We make 400,000 of these a year: the shaft between a toy drone's gear, below, and its propeller adapter, above. Both are acetal and are pressed on.

From the shaft's lower end, z = 0:
- Gear: blind bore of 1.78 mm, from z 0 to 5.7, with a 0.3 mm chamfer at its mouth that makes room for the journal's shoulder.
- Bushes: oil-filled bronze, 2.00 mm bore, at z 5.9 to 8.9 and 15.9 to 18.9.
- Adapter: blind bore that ends at z 29; it is 1.78 mm from z 24.1 up and 1.96 mm below that.

The gear goes on first. The shaft is then pushed up through both bushes, and must not scratch them. It carries 12 mN·m at peak and 0.5 N of thrust, at up to 5,200 rpm. The tooth force is 1 N, 6.7 mm below the middle of the lower bush. It runs damp at times, with no seals.

The bushes set the journal: 1.96 mm in 2.00 leaves 0.04 mm of play. Strength doesn't decide it, since 12 N·mm gives only 16 × 12 / (π × 1.84³) = 10 MPa of shear. With no seals and some damp I choose stainless steel.

The acetal hubs need a knurl to hold the torque, but a knurl raised on the full journal would score the bushes on its way through. So both ends are first reduced to 1.84 mm over 5.5 mm. The knurl's crests then rise to 1.94, under the journal, and still bite 0.16 mm into the 1.78 mm bores.

The shaft is 29 mm long, from the bottom of one blind bore to the bottom of the other, so its length sets the float of the whole rotor. Both ends are alike, so it can't be fitted the wrong way round, and their 0.3 mm points lead into the hubs. At this volume it is cut from wire, and its ends are formed and knurled on a header. The journal is ground.

The part in OpenSCAD (millimetres):

```openscad
// Rotor shaft. . Both ends are reduced before they are knurled: the crests rise 0.1 to 1.94, under the journal, and pass the bushes. The knurl is drawn plain

$fn = 96;

SHAFT_D = 1.96;
SHAFT_L = 29;
KNURL_D = 1.84;
KNURL_L = 5.5;
KNURL_STEP = 0.15;
LEAD_IN = 0.3;

module shaft_profile(journal) {
    half = [
        [0, 0],
        [KNURL_D / 2 - LEAD_IN, 0],
        [KNURL_D / 2, LEAD_IN],
        [KNURL_D / 2, KNURL_L],
        [journal / 2, KNURL_L + KNURL_STEP]
    ];
    polygon(concat(
        half,
        [for (i = [len(half) - 1 : -1 : 0]) [half[i][0], SHAFT_L - half[i][1]]]
    ));
}

rotate_extrude()
    shaft_profile(SHAFT_D);
```
